Centre section of a small servo's housing; 200,000 a year. z counts from its upper seam, y from its centre toward the cable end.
- Passes a 41.5 x 20.6 mm cut-out; lower seam at z -20.4. Four 2 mm screws pass through on 15.6 x 36.2.
- Top case locates on it by a rebate 18.44 x 39.14, 1.2 deep.
- Bottom cover locates on it by a rebate 18.7 x 39.5, 0.8 deep.
- Motor 17 x 18 at y -10.2, face at z -3.4: 4.9 boss, two M1.6 screws 10.6 apart, 3.5 pinion up to z -0.1.
- Gear 1 (15.6 across, z -1.6 to -0.6) on a 1.5 pin at y -1.2, foot at z -3.4.
- Gear 2 on a 1.5 pin at y -10.2, foot at z 0.8. It rests at z 2.5; its hollow below is 7.5 wide.
- At y 10.2: bearing bore 6, z 1.7 to 4.2, 65 N radial; below it a potentiometer 10 x 10 x 4.5, face at z -5.4, bush 4.4, shaft 3.5 passing up.
- Lead exit 6.8 x 3.2, centred at z -20.25.
- -15 to 70 °C.

Everything here hangs on one level, so I put a 1.5 mm deck across the case and core it from both sides. Injection moulding in PA6-GF30 gives the stiffness and forms all seats in one shot. A 0.1% error in shrinkage already moves the 39.1 mm lips by 0.04 mm, so the core pins and cavities of the close fits are lapped to size after the first shots.

- Motor: its boss centres in a 4.92 mm hole, which sets the first gear mesh.
- Gear 2's pin stands over the motor pinion. A 7 mm bridge, open toward gear 1, carries a 4.4 mm post for it and fits inside the gear's hollow.
- Both pin seats are 0.015 mm tight.
- Bearing: a hollow boss, 5.98 mm where the ring slides and 6.7 mm below. At its root 65 N x 4.85 mm gives about 12 MPa.
- Potentiometer: a ring seat, two ribbed cheeks against turning and two snap hooks. A hook 6.7 mm long and 0.8 thick strains 1.5 x 0.8 x 0.35 / 6.7² = 0.9% as the body passes. Windows through the deck form the barbs, so the mould needs no side cores.
- Lips 1 mm high on the upper seam enter the top case's rebate with 0.02 mm of play on each side.

The part in CadQuery (millimetres):

```python
"""Middle case. Here z counts from the underside of the whole housing; the upper seam, the brief's zero, is at z 24.9."""

import math
import cadquery as cq

WIDTH = 20.1
LENGTH = 40.8
CORNER_R = 1.1
SEAM_CHAMFER = 0.1
DRAFT = 0.5
COVER_SEAM = 4.5
TOP_SEAM = 24.9
WALL, INSIDE_R = 1.2, 0.35
LOWER_ROOM = (17.2, 38)  # under the deck
DECK_UNDER, DECK_TOP = 21.5, 23
LIP_H, LIP_W, LIP_INSET, LIP_LEAD_IN = 1, 0.8, 0.85, 0.3  # the upper lips hold the top case in line with the deck
LOWER_LIP_H, LOWER_LIP_W, LIP_PLAY = 0.6, 0.5, 0.1
SCREW_PITCH = (15.6, 36.2)
SCREW_CLEAR = 2.2
COLUMN_R = 2
SEAT_PLAY = 0.15
SLIP = 0.02
PIN_PRESS = 0.015
RELIEF, CRUSH, CRUSH_RIB_W, CRUSH_LEAD_IN = 0.1, 0.04, 0.5, 0.3
STAGES = [(0.3, 9, 51, 0.4), (0.3, 10, 50, 0.3), (0.5, 8, 28, 0.4), (0.6, 10, 28, 0.3)]
CENTRES = [m * (pinion + wheel) / 2 for m, pinion, wheel, _ in STAGES]
OUTPUT_Y = 10.2
MIDDLE_Y = OUTPUT_Y - CENTRES[3]
MOTOR_Y = MIDDLE_Y - CENTRES[0]
GEAR1_Z = 23.3
OUTPUT_Z = 26.6
PIN_D = 1.5
PIN_TOP = 35.2
PIN_LEAD_IN = 0.2
LONG_PIN_L = 13.7
SHORT_PIN_L = 9.5
SHORT_BOSS_D = 3.2
BRIDGE_D, BRIDGE_UNDER, POST_D, POST_TOP = 7, 25.1, 4.4, 27.4  # carries gear 2 over the motor pinion
BRIDGE_MOUTH = 0.8
BRIDGE_ROOF = 1
BEARING_BORE = 6
BEARING_W = 2.5
MOTOR_D = 17
MOTOR_BOSS_D = 4.9
MOTOR_SCREW_X = 5.3
MOTOR_SCREW_D = 1.6
POT_Z, POT_W, POT_H, POT_BUSH_D, POT_BUSH_L, POT_SEAT_D = 19.5, 10, 4.5, 4.4, 3, 6.8
POT_SHAFT = 3.5
CRADLE_W, CRADLE_H = 9, 7
CHEEK_L, CHEEK_T, CHEEK_GRIP, CHEEK_RIB_PITCH = 9, 1, 2.5, 7
HOOK_W, HOOK_T, HOOK_BARB, HOOK_RAMP, HOOK_WINDOW = 3, 0.8, 0.35, 1.1, 1.3  # each arm bends by 1% as the potentiometer passes
HOOK_PLAY = 0.2  # between the barbs and the seated potentiometer
LEAD_Z = 4.65
NECK_W = 6.8
NECK_H = 3.2
SCREWS = [(i * SCREW_PITCH[0] / 2, j * SCREW_PITCH[1] / 2) for j in (-1, 1) for i in (-1, 1)]


def level(z):
    return cq.Workplane("XY", origin=(0, 0, z))


def lean(height):
    """What the draft takes off a wall over that height."""
    return height * math.tan(math.radians(DRAFT))


def case_outline():
    return cq.Sketch().rect(WIDTH, LENGTH).vertices().fillet(CORNER_R).reset()


def drafted(outline, z, depth, angle=DRAFT):
    """The outline at height z, extruded up or down by depth and narrowing by the draft."""
    return level(z).placeSketch(outline).extrude(depth, taper=angle)


def room(width, length, mouth, depth, radius=INSIDE_R):
    """A room of the case from the height of its mouth, up or down by depth, with a screw column in each corner."""
    x, y = width / 2 - 0.01, length / 2 - 0.01
    column_corners = cq.selectors.BoxSelector((-x, -y, -1), (x, y, 1))
    outline = (
        cq.Sketch()
        .rect(width, length)
        .rarray(SCREW_PITCH[0] + 4, SCREW_PITCH[1] + 4, 2, 2)
        .rect(4 + 2 * COLUMN_R, 4 + 2 * COLUMN_R, mode="s")
        .reset()
        .vertices(column_corners)
        .fillet(COLUMN_R)
        .reset()
        .vertices(-column_corners)
        .fillet(radius + 0.15)
        .reset()
    )
    return drafted(outline, mouth, depth).faces(">Z" if depth > 0 else "<Z").edges().fillet(radius)


def disc(d, y=0):
    return cq.Sketch().push([(0, y)]).circle(d / 2).reset()


def lip_outline(width, length, thickness):
    """Four straight lips between the screw columns, their outsides width x length."""
    x, y = (width - thickness) / 2, (length - thickness) / 2
    return (
        cq.Sketch()
        .push([(-x, 0), (x, 0)])
        .rect(thickness, SCREW_PITCH[1] - 2 * (COLUMN_R + LIP_PLAY))
        .reset()
        .push([(0, -y), (0, y)])
        .rect(SCREW_PITCH[0] - 2 * (COLUMN_R + LIP_PLAY), thickness)
        .reset()
    )


def flat_ribs(across, pitch, length):
    """Four ribs that grip two flats, from a seat's floor at z = 0 down to their lead-in."""
    crest, foot = (across - CRUSH) / 2, across / 2 + 2 * RELIEF
    ribs = (
        cq.Workplane("XZ")
        .polyline([(foot, 0), (crest, 0), (crest, 2 * CRUSH_LEAD_IN - length), (foot, -length)])
        .close()
        .extrude(CRUSH_RIB_W / 2, both=True)
        .mirror("YZ", union=True)
    )
    return ribs.translate((0, pitch / 2, 0)).union(ribs.translate((0, -pitch / 2, 0)))


def grommet_notch(outward=1):
    depth = outward + 2
    return (
        cq.Workplane("XY")
        .box(NECK_W, depth, NECK_H)
        .edges("|Y")
        .fillet(1)
        .translate((0, LENGTH / 2 + outward - depth / 2, LEAD_Z))
    )


def lower_room(z):
    """Width and length of the room under the deck at that height."""
    return [size + 2 * lean(DECK_UNDER - z) for size in LOWER_ROOM]


def upper_lips():
    return (
        level(TOP_SEAM)
        .placeSketch(lip_outline(WIDTH - 2 * LIP_INSET, LENGTH - 2 * LIP_INSET, LIP_W))
        .extrude(LIP_H)
        .edges(">Z")
        .edges("<X or >X or <Y or >Y")
        .chamfer(LIP_LEAD_IN)
    )


def strip(width, start, end):
    return cq.Sketch().push([(0, (start + end) / 2)]).rect(width, end - start).reset()


def about_output(part, angle=0):
    """The part and its opposite, round the output axis."""
    first = part.rotate((0, 0, 0), (0, 0, 1), angle)
    opposite = part.rotate((0, 0, 0), (0, 0, 1), angle + 180)
    return first.union(opposite).translate((0, OUTPUT_Y, 0))


def hook_windows():
    """The ways through the deck for the steel that forms the inner faces and barbs of the potentiometer's hooks."""
    depth = DECK_TOP - POT_Z + POT_H + HOOK_PLAY
    face = (POT_W + SEAT_PLAY) / 2 + lean(depth)
    return about_output(drafted(strip(HOOK_W + 0.6, face - HOOK_WINDOW, face), DECK_TOP, -depth))


def pot_hooks():
    """Two posts with a ramp each; the windows leave an arm and a barb of them."""
    catch, barb, back = POT_Z - POT_H - HOOK_PLAY, POT_W / 2 - HOOK_BARB, (POT_W + SEAT_PLAY) / 2 + HOOK_T
    slack = lean(DECK_UNDER - catch)
    tip = catch - HOOK_RAMP
    hook = drafted(strip(HOOK_W, barb - slack, back + slack), DECK_UNDER, tip - DECK_UNDER)
    # The ramp's cutter reaches past both ends of the ramp
    rise = HOOK_RAMP - 0.2
    run = 1.5 * HOOK_BARB + lean(rise)
    start = barb + lean(HOOK_RAMP) + 1.5 * HOOK_BARB
    ramp = (
        cq.Workplane("YZ")
        .polyline([(start + run, tip - rise), (start - 2 * run, tip + 2 * rise), (start - 2 * run, tip - rise)])
        .close()
        .extrude(HOOK_W, both=True)
    )
    return about_output(hook.cut(ramp))


def motor_well():
    """The room for the motor's boss and pinion, through the deck and up to the bridge."""
    radius = (MOTOR_BOSS_D + SLIP) / 2
    return (
        cq.Workplane("XZ", origin=(0, MOTOR_Y, 0))
        .polyline([(0, DECK_UNDER), (radius + 0.3, DECK_UNDER), (radius, DECK_UNDER + 0.3), (radius, DECK_TOP),
                   (radius - 0.18, BRIDGE_UNDER), (0, BRIDGE_UNDER)])
        .close()
        .revolve(360, (0, 0, 0), (0, 1, 0))
    )


deck = DECK_TOP - DECK_UNDER
case = drafted(case_outline(), TOP_SEAM, COVER_SEAM - TOP_SEAM)
case = case.faces("<Z or >Z").edges().chamfer(SEAM_CHAMFER)

# Room for motor and potentiometer, the sunk gear deck and the lips of both seams
width, length = lower_room(COVER_SEAM)
sunk = 2 * (LIP_INSET + LIP_W)
lower_lips = (
    level(COVER_SEAM)
    .placeSketch(lip_outline(width + 2 * LOWER_LIP_W, length + 2 * LOWER_LIP_W, LOWER_LIP_W))
    .extrude(-LOWER_LIP_H)
)
case = (
    case.cut(room(width, length, COVER_SEAM, DECK_UNDER - COVER_SEAM))
    .cut(room(WIDTH - sunk, LENGTH - sunk, TOP_SEAM, DECK_TOP - TOP_SEAM))
    .union(upper_lips())
    .union(lower_lips)
    .cut(grommet_notch())
)

# Cradle beside the motor
cradle = (
    drafted(strip(CRADLE_W, MOTOR_Y, MOTOR_Y + MOTOR_D), DECK_UNDER, -CRADLE_H)
    .intersect(drafted(disc(MOTOR_D + 0.3 + 2 * WALL, MOTOR_Y), DECK_UNDER, -CRADLE_H))
    .cut(drafted(disc(MOTOR_D + 0.3, MOTOR_Y), DECK_UNDER, -CRADLE_H, -DRAFT))
)
case = case.union(cradle)

# The potentiometer lies on a ring seat, between two ribbed cheeks that keep it from turning and two hooks
cheek_h = DECK_UNDER - POT_Z + CHEEK_GRIP
cheek = strip(CHEEK_L, (POT_W + RELIEF) / 2, (POT_W + RELIEF) / 2 + CHEEK_T)
case = (
    case.union(drafted(disc(POT_SEAT_D, OUTPUT_Y), DECK_UNDER, POT_Z - DECK_UNDER))
    .union(about_output(drafted(cheek, DECK_UNDER, -cheek_h), 90))
    .union(flat_ribs(POT_W, CHEEK_RIB_PITCH, cheek_h).translate((0, OUTPUT_Y, DECK_UNDER)))
    .union(pot_hooks())
    .cut(hook_windows())
)

# Hollow boss on which the lower bearing's inner ring slides, with its cross ribs
cross_ribs = level(DECK_TOP).center(0, OUTPUT_Y).box(WIDTH - sunk, 1, 0.8, centered=(True, True, False))
journal = (
    level(OUTPUT_Z)
    .center(0, OUTPUT_Y)
    .circle((BEARING_BORE - SLIP) / 2)
    .extrude(BEARING_W - 0.2)
    .faces(">Z")
    .edges()
    .chamfer(0.3)
)
case = (
    case.union(cross_ribs)
    .union(drafted(disc(BEARING_BORE + 0.7, OUTPUT_Y), DECK_TOP, OUTPUT_Z - DECK_TOP))
    .union(journal)
    .cut(drafted(disc(POT_SHAFT + 0.4, OUTPUT_Y), DECK_UNDER, 8))
    .cut(level(POT_Z).center(0, OUTPUT_Y).circle((POT_BUSH_D + SEAT_PLAY) / 2).extrude(POT_BUSH_L))
    .cut(cq.Solid.makeCone(POT_BUSH_D / 2 + 0.3, POT_BUSH_D / 2, 0.3, cq.Vector(0, OUTPUT_Y, POT_Z)))
)

# Bridge over the motor pinion, open toward gear 1
mouth_x = math.sqrt((BRIDGE_D / 2) ** 2 - BRIDGE_MOUTH ** 2)
bridge = (
    level(DECK_TOP)
    .moveTo(-mouth_x, MOTOR_Y + BRIDGE_MOUTH)
    .threePointArc((0, MOTOR_Y - BRIDGE_D / 2), (mouth_x, MOTOR_Y + BRIDGE_MOUTH))
    .close()
    .extrude(BRIDGE_UNDER + BRIDGE_ROOF - DECK_TOP, taper=1)
)
post = level(BRIDGE_UNDER).center(0, MOTOR_Y).circle(POST_D / 2).extrude(POST_TOP - BRIDGE_UNDER)
case = case.union(bridge).union(post).cut(motor_well())

# Thrust pad of gear 1, press seats of the pins (the long one stands on the cradle) and motor screw holes
case = case.union(level(DECK_TOP).center(0, MIDDLE_Y).circle(SHORT_BOSS_D / 2).extrude(GEAR1_Z - DECK_TOP))
seat = (PIN_D - PIN_PRESS) / 2
for y, top, pin in ((MIDDLE_Y, GEAR1_Z, LONG_PIN_L), (MOTOR_Y, POST_TOP, SHORT_PIN_L)):
    case = case.cut(level(top).center(0, y).circle(seat).extrude(-(top - PIN_TOP + pin)))
    case = case.cut(cq.Solid.makeCone(seat, seat + PIN_LEAD_IN, PIN_LEAD_IN, cq.Vector(0, y, top - PIN_LEAD_IN)))
case = case.cut(
    level(DECK_UNDER)
    .pushPoints([(-MOTOR_SCREW_X, MOTOR_Y), (MOTOR_SCREW_X, MOTOR_Y)])
    .circle(MOTOR_SCREW_D / 2 + 0.1)
    .extrude(deck)
)

# The case screws' holes are cored from both ends
half = (TOP_SEAM - COVER_SEAM) / 2
for x, y in SCREWS:
    case = case.cut(
        cq.Solid.makeCone(SCREW_CLEAR / 2, SCREW_CLEAR / 2 + lean(half), half, cq.Vector(x, y, COVER_SEAM + half))
    )
    case = case.cut(
        cq.Solid.makeCone(SCREW_CLEAR / 2 + lean(half), SCREW_CLEAR / 2, half, cq.Vector(x, y, COVER_SEAM))
    )

result = case
```
